Four of these go into every toy quadcopter, 400,000 a year. Each carries one propeller at up to 6,000 rpm, 5 mN m and 0.44 N of lift, in a pod open to damp air.

Heights from the floor, in mm. Two oil-filled bronze bushes, bore 2, sit at z 15.5 to 17.5 and 24 to 26. A plastic gear with a 2.00 ± 0.035 bore occupies z 26.2 to 30.5; it goes on from below and needs a stop at its top. A DIN 6799 clip, size 1.5 and 0.4 thick, has its upper face at z 15.3 and takes the lift against the lower bush. The shaft leaves the pod through a 3.8 hole at z 33. The propeller's hub has a hexagonal socket, 2.4 across flats, close-fitting from z 39.5 to 42.5. An M1.6 x 4 screw holds it down, with its head seated at z 43.7. Stay above z 13.5 at the lower end.

At this number the shaft should be formed, not cut from hexagon bar. I head it from stainless wire, which forms the hexagon, then knurl, groove, drill and tap it, and grind the journal. 304 needs no plating in damp air.

The journal is 1.97 mm, giving 0.03 mm of running play in the bushes. From z 26.4 to 30.5 a knurl, 2.08 over its crests, bites into the gear's bore with 0.08 mm of press. The hexagon, 2.4 across flats, begins right above, so its shoulder is the gear's stop. It runs up to z 42.5 and drives the propeller without relying on the screw.

The M1.6 thread is 3.5 mm deep, and the screw enters it by 2.8 mm. Round it the hexagon keeps 0.4 mm at the flats. The clip's groove is 1.5 mm across and 0.5 wide, with 0.8 mm of shaft left below it to carry the lift.

The part in FreeCAD (millimetres):

```python
"""Rotor shaft. Its lower end stands on z 0, which is z 14 from the floor."""

import math
import FreeCAD as App
import Part
from FreeCAD import Vector

LOWER_BUSH = 15.5
END_PLAY = 0.2  # at each end
CLIP_GROOVE = 1.5
CLIP_T = 0.4
CLIP_PLAY = 0.1
CLIP_Z = LOWER_BUSH - END_PLAY - CLIP_T
SHAFT_BOTTOM, SHAFT_TOP, JOURNAL_D, SEAT_D = 14, 42.5, 1.97, 2.08
SEAT_FROM, HEX_FROM, HEX_AF = 26.4, 30.5, 2.4  # the gear's knurled seat ends at the hexagon that drives the propeller
TAP_DRILL, TAP_DEPTH, DRILL_DEPTH = 1.25, 3.5, 4.4  # M1.6
M16 = (1.6, 0.35, 3.2, 1.3)


def hexagon(af, tip, root):
    """A hexagonal prism, af across the flats."""
    r = af / 2 / math.cos(math.radians(30))
    angles = [math.radians(60 * i) for i in range(6)]
    points = [Vector(r * math.cos(a), r * math.sin(a), tip) for a in angles]
    return Part.Face(Part.makePolygon(points + points[:1])).extrude(Vector(0, 0, root - tip))


def shaft_profile(journal, head):
    """(radius, z) from the bottom: the journal, the gear's seat, and the round from which the hexagon is formed."""
    r, seat = journal / 2, SEAT_D / 2
    rows = [(0, SHAFT_BOTTOM), (r - 0.2, SHAFT_BOTTOM), (r, SHAFT_BOTTOM + 0.3), (r, SEAT_FROM - 0.1), (seat, SEAT_FROM), (seat, HEX_FROM), (head / 2, HEX_FROM), (head / 2, SHAFT_TOP - 0.5), (HEX_AF / 2 - 0.05, SHAFT_TOP), (0, SHAFT_TOP)]
    return [(radius, z - SHAFT_BOTTOM) for radius, z in rows]


length = SHAFT_TOP - SHAFT_BOTTOM

# the knurl is drawn smooth, at its crests
points = [Vector(radius, 0, z) for radius, z in shaft_profile(JOURNAL_D, 1.2 * HEX_AF)]
profile = Part.Face(Part.makePolygon(points + points[:1]))
shaft = profile.revolve(Vector(0, 0, 0), Vector(0, 0, 1), 360)

groove_base = Vector(0, 0, CLIP_Z - CLIP_PLAY - SHAFT_BOTTOM)
groove = Part.makeCylinder(CLIP_GROOVE / 2 + 1, CLIP_T + CLIP_PLAY, groove_base)
groove = groove.cut(Part.makeCylinder(CLIP_GROOVE / 2, CLIP_T + CLIP_PLAY, groove_base))
shaft = shaft.cut(groove)

shaft = shaft.common(hexagon(HEX_AF, -1, length + 1))

for radius, depth in ((M16[0] / 2, TAP_DEPTH), (TAP_DRILL / 2, DRILL_DEPTH)):
    shaft = shaft.cut(Part.makeCylinder(radius, depth, Vector(0, 0, length - depth)))

result = shaft
Part.show(result)
```
